The cover under a welding turntable is a box in two halves, front and rear, which are hung separately from above. At the bottom their floors, 2 mm sheet and 208 mm wide inside the walls, meet with a 1 mm gap; this piece has to tie them together there. It lies inside the box, where no hand or spanner reaches once both halves are on, and the rear half must come off alone, to the rear, with tools used only from below. A motor ends 39 mm above the floors. The box tilts 90 degrees each way with the machine, so nothing may work loose. One per machine makes 150 a year.

Nuts can't be held inside a closed box, so the threads must be in the strap itself. That settles its thickness: 6 mm of S235 gives an M5 × 8 screw, coming up through the 2 mm floor, its whole 6 mm of thread.

It is a flat blank of 190 by 48 mm, cut by laser, tapped and zinc-plated. The length leaves 9 mm to the wall at each end, and the height stays far below the motor.

Four threads sit 14 mm to either side of the gap and 166 mm apart along it, two for each half. Wide apart, they keep the floors level with each other. The strap stays on the front half; taking out the rear pair frees the rear half. So short a screw doesn't hold itself in a plain thread, so all four are set with medium threadlocker, which still lets a key undo them; it is renewed each time they go back in. Corners of 5 mm radius spare hands and cables.

The model, in CadQuery:

```python
"""Cover strap."""

import cadquery as cq


def grid(xs, ys):
    return [(x, y) for y in ys for x in xs]


STRAP_L, STRAP_W, STRAP_T, STRAP_R = 190, 48, 6, 5  # it joins the halves' floors
BOLT_M = 5
BOLT_SPOTS = grid([-83, 83], [-14, 14])

strap = (
    cq.Workplane("XY")
    .rect(STRAP_L, STRAP_W)
    .extrude(STRAP_T)
    .edges("|Z")
    .fillet(STRAP_R)
    .faces(">Z")
    .workplane(origin=(0, 0, STRAP_T))
    .pushPoints(BOLT_SPOTS)
    .hole(BOLT_M)
)

result = strap
```
